This tube joins the collet that cocks a hardness tester's striker to the loading tube that the thumb moves, and a 2 mm release pin must slide through it. From a shoulder inside the collet, where a 3 mm bore opens to 3.5 mm, the collet's M4 x 0.5 thread runs from 1 to 6.5 mm; the loading tube's 6 mm end wall has the same thread and its outer face lies at 67.8 mm, where the two must finish flush. Between them the tube slides 27.5 mm through a fixed bush of 4.1 mm bore, under at most 15 N along its length; at assembly it can be reached only from the rear, through the loading tube's thread, and the yearly need is 3,000.

Both threads and the bush ask for about 4 mm outside, and the pin for more than 2 mm inside. Hard-drawn 304 tube, 4 mm by 2.2, gives both from stock: 0.1 mm of play in the bush and 0.2 mm on the pin. Only the ends need turning, and all but the first 1 mm of the sliding length keeps its drawn surface.

The front end steps down to 3.3 mm for 2 mm. This tip passes the 3.5 mm bore and seats on the collet's shoulder, so a firm stop, and not the end of a thread, sets the length.

The rear thread is 7 mm long, enough for the whole 6 mm wall. It starts at 60.8 mm and so stays out of the bush throughout the stroke. A slot 0.8 mm wide and 1 mm deep is milled across the rear end, so that a screwdriver can turn the tube in until the faces are flush. Seen from the rear this turn is anticlockwise, which would also undo the collet's thread; so the tube is first tightened into the collet with thread locker, and that is left to cure. The rear thread has no shoulder to tighten against, so thread locker must hold it flush too.

Even the 3.3 mm tip has a section of about 4.8 mm², and 15 / 4.8 = 3 MPa is slight.

The part in OpenSCAD (millimetres):

```openscad
// Catch tube. A screwdriver, through the loading tube's thread, turns it in until their ends are flush.

$fn = 96;

SLOT_X = 62;
RING_LIP = 1.5;
SLIDER_X = 89.5;
STROKE = SLIDER_X - SLOT_X;
SLEEVE_X = 61.5;
SLEEVE_L = 77.5;
BODY_L = 18.5;
ANCHOR_FLANGE_L = 1;
ANCHOR_NECK_L = 3.5;
COLLET_L = 27.5;
HOOK_Z = 1;
// M4 x 0.5 at both ends
CATCH_D = 4;
CATCH_BORE = 2.2;
SCREWED_IN = 4.5;
// the tip seats in the collet; a screwdriver slot at the rear
CATCH_TIP_D = 3.3;
CATCH_TIP_L = 2;
DRIVE_W = 0.8;
DRIVE_L = 1;
CATCH_SEAT_Z = COLLET_L - SCREWED_IN - CATCH_TIP_L;
OVERTRAVEL = 0.8;
COCKED = STROKE - OVERTRAVEL;
BODY_X = RING_LIP + COCKED;  // the body stands cocked
ANCHOR_X = BODY_X + BODY_L;
COLLET_X = ANCHOR_X + ANCHOR_FLANGE_L + ANCHOR_NECK_L - HOOK_Z;
CATCH_X = COLLET_X + CATCH_SEAT_Z;
CATCH_L = SLEEVE_X + SLEEVE_L - CATCH_X;

module tube() {
    chamfer = (CATCH_D - CATCH_TIP_D) / 2;

    difference() {
        rotate_extrude()
            polygon([
                [CATCH_BORE / 2, 0],
                [CATCH_TIP_D / 2, 0],
                [CATCH_TIP_D / 2, CATCH_TIP_L],
                [CATCH_D / 2, CATCH_TIP_L + chamfer],
                [CATCH_D / 2, CATCH_L - chamfer],
                [CATCH_D / 2 - chamfer, CATCH_L],
                [CATCH_BORE / 2, CATCH_L]
            ]);
        translate([0, 0, CATCH_L])
            cube([DRIVE_W, 2 * CATCH_D, 2 * DRIVE_L], center = true);
    }
}

tube();
```
